An eight-sided robot that works on wet roofs needs covers along its two flanks, 60 a year. Measured from the glass below the middle of the panel's outer face, the panel is 298 mm long at the skirt, where the next panels turn away by 39.3° at each end with the same section. At the top it meets the underside of a deck, 318 mm up, whose edge lies 118 mm inwards; the joint must be tight. Moving feet come within 28 mm of the outer face up to 150 mm high. The lower edge stays at least 100 mm above the glass. A stiffening strip inside the skirt takes three M5 screws, 133 mm up at 105 mm to either side and 154 mm up in the middle. The panel gets knocks when the robot is carried.

At 60 a year a folded sheet needs no tool of its own, and 5052 bends and welds well and stands the weather. I use 1.5 mm sheet with three bends. The skirt rises from 112 to 176 mm, steps 16 mm inwards, rises again to 230 mm and then slopes at 40° to the deck. The bends stiffen the long flats against knocks, and the slope sheds water.

The sheet ends 120 mm inwards, so the deck overlaps it by 2 mm and gives a ledge for the weld. Both ends are cut to a mitre that follows the section, at half the 39.3° turn, with 0.05 mm taken off each end so that neighbouring panels close up for welding. The skirt has three 5.5 mm holes for the strip. At the step the sheet is still 10 mm clear of the feet's path.

CAD program (build123d, mm):

```python
"""Side panel."""

import math
from build123d import *

OUTLINE = [(-436, 210), (-436, -210), (-149, -445), (149, -445), (380, -256), (380, 256), (149, 445), (-149, 445)]
REAR, REAR_RIGHT, RIGHT, FRONT_RIGHT, FRONT, FRONT_LEFT, LEFT, REAR_LEFT = range(8)
SHEET, BEND_R, SEAM = 1.5, 2, 0.05
STEP_IN, DECK_IN = 16, 118
DECK_Z = 318
SHELL_PROFILE = [(0, 112), (0, 176), (STEP_IN, 190), (STEP_IN, 230), (DECK_IN + 2, DECK_Z)]  # inwards, height
SKIRT, STEP, UPPER_SKIRT, SHOULDER = range(4)
SKIRT_HOLES = [(-105, 133), (0, 154), (105, 133)]
REAR_SKIRT_HOLES = [(-127, 133), (127, 133)]
STRIP_FACETS = (REAR_RIGHT, RIGHT, FRONT_RIGHT, FRONT_LEFT, LEFT, REAR_LEFT)
WINDOW_SCREWS = [(s * x, up) for s in (-1, 1) for x, up in ((130, 19), (124, 116))]
INLET_AT = (-68, 32)  # the mains plug
WINDOW_OPENING = (156, 14, 112, 8, 32)  # width, from, to, radius, middle
PORT_Z, COUPLER_Y = 209, 60
PORT_HOLE_D = 16.4  # for M16 bulkhead parts
BUTTON_Y = -150
EYE_Z = 150
EYE_HOLE = 36
ROD_SLOT = (44, 36, 102, 6, 0)  # in the front shoulder
SHELL_GROMMETS, GROMMET_D = [(-100, 42), (100, 42)], 20
SWING_ARM_Y = 200
BRACKET_Y, BRACKET_SCREW = SWING_ARM_Y + 0.2, 30  # for the bracket holes in the front panel
CLEAR = {2: 2.4, 3: 3.4, 4: 4.5, 5: 5.5, 6: 6.6, 8: 9, 12: 13.5}  # clearance holes
X = Vector(1, 0, 0)
Z = Vector(0, 0, 1)
UP = (Align.CENTER, Align.CENTER, Align.MIN)
CUT = Mode.SUBTRACT


def facing(at, way):
    """A place whose z points along way."""
    return Plane(Vector(at), z_dir=way).location


def boss(points, d, length, way=Z, mode=Mode.ADD):
    with Locations(*(facing(p, way) for p in points)):
        Cylinder(d / 2, length, align=UP, mode=mode)


def holes(points, d, depth, way=Z):
    boss(points, d, depth, way, CUT)


def rounded(points, radius=0):
    """A polygon with rounded corners; a third number is that corner's own radius."""
    with BuildSketch() as sketch:
        turning = sum(a[0] * b[1] - a[1] * b[0] for a, b in zip(points, points[1:] + points[:1]))
        Polygon(*(p[:2] for p in points[::1 if turning > 0 else -1]), align=None)
        for p in points:
            if r := p[2] if len(p) > 2 else radius:
                fillet(sketch.vertices().sort_by_distance((*p[:2], 0))[0], r)
    return sketch.sketch


def flats(profile, sheet=SHEET):
    """For a section given by its outer face, the metal on the right: each flat's plane and length, and the turn after it (right is positive)."""
    points = [Vector(0, *p) for p in profile]
    ways = [(b - a).normalized() for a, b in zip(points, points[1:])]
    turns = [math.degrees(math.atan2(b.cross(a).X, a.dot(b))) for a, b in zip(ways, ways[1:])] + [0]
    back = [0] + [(BEND_R + sheet * (t > 0)) * math.tan(math.radians(abs(t) / 2)) for t in turns]
    return [(Plane(a + way * back[k], x_dir=X, z_dir=X.cross(way)), (b - a).length - back[k] - back[k + 1], turns[k])
            for k, (a, b, way) in enumerate(zip(points, points[1:], ways))]


def fold(profile, spans, place=Location(), sheet=SHEET):
    """Flats and bends along a profile; spans are the sheet's ends in x at each point of it."""
    for (plane, length, turn), (a, b), (c, d) in zip(flats(profile, sheet), spans, spans[1:]):
        here = place * plane.location
        if length > 0.01:
            extrude(here * rounded([(a, 0), (b, 0), (d, length), (c, length)]), -sheet)
        if turn:
            edge = Location((0, length, 0), (90, 0, 0)) * rounded([(c, -sheet), (d, -sheet), (d, 0), (c, 0)])
            axis = Axis((0, length, -sheet - BEND_R), -X) if turn > 0 else Axis((0, length, BEND_R), X)
            revolve(here * edge, axis.located(here), abs(turn))


def facet(outline, k):
    """Side k of an outline: its place (x along it, y inwards), its length, and the mitres at its ends."""
    points = [Vector(outline[(k + i) % len(outline)]) for i in (-1, 0, 1, 2)]
    before, way, after = (b - a for a, b in zip(points, points[1:]))
    mitres = [math.tan(math.radians(way.get_angle(other) / 2)) for other in (before, after)]
    return Plane((points[1] + points[2]) / 2, x_dir=way, z_dir=Z).location, way.length, mitres


def mitred(outline, k, profile, seam, sheet=SHEET):
    """Ends for fold() at which the inner faces of neighbouring sides meet."""
    _, length, (first, last) = facet(outline, k)
    ends = [[plane.from_local_coords((0, s, -sheet)).Y for s in (0, run)] for plane, run, _ in flats(profile, sheet)]
    inward = [ends[0][0], *(max(a[1], b[0]) for a, b in zip(ends, ends[1:])), ends[-1][1]]
    return [(-length / 2 + d * first + seam, length / 2 - d * last - seam) for d in inward]


def pierce(plane, spots, d):
    holes([plane.from_local_coords((*p, 0)) for p in spots], d, SHEET, -plane.z_dir)


def cut_out(plane, width, low, high, r, middle=0):
    a, b = middle - width / 2, middle + width / 2
    extrude(plane * rounded([(a, low), (b, low), (b, high), (a, high)], r), -SHEET, mode=CUT)


SHELL_FLATS = [plane for plane, _, _ in flats(SHELL_PROFILE)]


def by_height(flat, spots):
    """Spots on an upright flat of the shell, given by their height above the glass."""
    return [(x, z - SHELL_FLATS[flat].origin.Z) for x, z in spots]


BRACKET_HOLES = [(s * BRACKET_Y + t * BRACKET_SCREW, PORT_Z) for s in (-1, 1) for t in (-1, 1)]
PORTS = [(-COUPLER_Y, PORT_Z), (COUPLER_Y, PORT_Z), (-BUTTON_Y, PORT_Z)]
PANEL_HOLES = {k: [(SKIRT, by_height(SKIRT, SKIRT_HOLES), CLEAR[5])] for k in STRIP_FACETS} | {
    REAR: [(SKIRT, by_height(SKIRT, REAR_SKIRT_HOLES), CLEAR[5]), (SKIRT, by_height(SKIRT, [(0, EYE_Z)]), EYE_HOLE),
           (UPPER_SKIRT, by_height(UPPER_SKIRT, PORTS), PORT_HOLE_D), (SHOULDER, WINDOW_SCREWS, 5.4), (SHOULDER, [INLET_AT], PORT_HOLE_D)],
    FRONT: [(UPPER_SKIRT, by_height(UPPER_SKIRT, BRACKET_HOLES), 10), (SHOULDER, SHELL_GROMMETS, GROMMET_D)]}
PANEL_OPENINGS = {REAR: [(SHOULDER, *WINDOW_OPENING)], FRONT: [(SHOULDER, *ROD_SLOT)]}
k = RIGHT

with BuildPart() as part:
    fold(SHELL_PROFILE, mitred(OUTLINE, k, SHELL_PROFILE, SEAM))
    for flat, spots, d in PANEL_HOLES[k]:
        pierce(SHELL_FLATS[flat], spots, d)
    for flat, *sizes in PANEL_OPENINGS.get(k, []):
        cut_out(SHELL_FLATS[flat], *sizes)

result = part.part
```
